We need a lid for a slide's open channel, to keep dropped screws off the ball screw and guide rail, which lie between y −20 and y 27.5. Measure x from the channel's motor end, y from its centre and z from the machine bed.

- It rests on two bearing blocks at z 59, each 48 mm wide there, at x 55–75 and x 260–273. An arm of the first also carries it at y 13–24, back to x 0. Each has two M4 threads at y ±12, at x 64 and x 265.
- End plates stand at x 0 and x 273.
- The carriage slides beneath with its top at z 55.5. Its two wings rise outside, inner faces at y ±34.
- A flat table on those wings passes over at z 64.

An operator may rest a hand on the middle, 50 N. Dry indoor use, 500 a year.

The lid spans 201 mm between screws with a moving carriage close below, so stiffness shapes it. A flat 2 mm sheet 66 mm wide has a second moment of 44 mm⁴. I extrude it in 6063 with a solid lip along each edge, reaching down to z 57, which brings it to about 145 mm⁴. Under 50 N it sinks 50 × 201³ / (48 × 70,000 × 145) = 0.8 mm, and the gap to the carriage is 1.5 mm.

The lips start at y ±24.5 and straddle the blocks with 0.5 mm each side. At 66 mm overall the lid leaves 1 mm to each wing.

The top is at z 61. M4 button heads add 2.2 mm and stay 0.8 mm below the table. The length is 272.8 mm, 0.1 mm short at each end. After sawing, only the ends and four 4.5 mm holes are machined. Two fine grooves run along the top.

CAD program (CadQuery, mm):

```python
"""Cover."""

import cadquery as cq

CLEAR = {3: 3.4, 4: 4.5, 5: 5.5}
PLATE_T, BASE_L = 10, 273
EDGE_R = 0.4
COVER_TOP, COVER_T, COVER_GAP = 61, 2, 0.1
COVER_HALF, COVER_FLAT, COVER_EDGE_Z = 33, 24, 59
LIP_IN = 24.5  # solid lips stiffen the cover and straddle the blocks
LINE_Y, LINE_W, LINE_DEPTH = 23.2, 0.8, 0.4
COVER_SCREWS_X, COVER_SCREW_Y = (74, 275), 12
TOWER_Z = COVER_TOP - COVER_T


def across(x):
    """The section plane at x: its coordinates are y and z."""
    return cq.Workplane("YZ", origin=(x, 0, 0))


def mirrored(half):
    """A whole outline from its +y half."""
    return [*half, *[(-y, z) for y, z in reversed(half)]]


def cover_section():
    line = [(LINE_Y + LINE_W / 2, COVER_TOP), (LINE_Y, COVER_TOP - LINE_DEPTH), (LINE_Y - LINE_W / 2, COVER_TOP)]
    lip = [(LIP_IN, TOWER_Z), (LIP_IN, COVER_EDGE_Z - COVER_T), (COVER_HALF, COVER_EDGE_Z - COVER_T), (COVER_HALF, COVER_EDGE_Z)]
    return mirrored([*lip, (COVER_FLAT, COVER_TOP), *line])


cover = (
    across(COVER_GAP)
    .polyline(cover_section())
    .close()
    .extrude(BASE_L - 2 * COVER_GAP)
    .edges("|X")
    .filter(lambda e: e.Center().z < COVER_TOP - COVER_T / 2)  # the lip corners
    .fillet(EDGE_R)
)
screw_holes = (
    cq.Workplane("XY", origin=(0, 0, TOWER_Z))
    .pushPoints([(x - PLATE_T, s * COVER_SCREW_Y) for x in COVER_SCREWS_X for s in (-1, 1)])
    .circle(CLEAR[4] / 2)
    .extrude(COVER_T)
)

result = cover.cut(screw_holes)
```
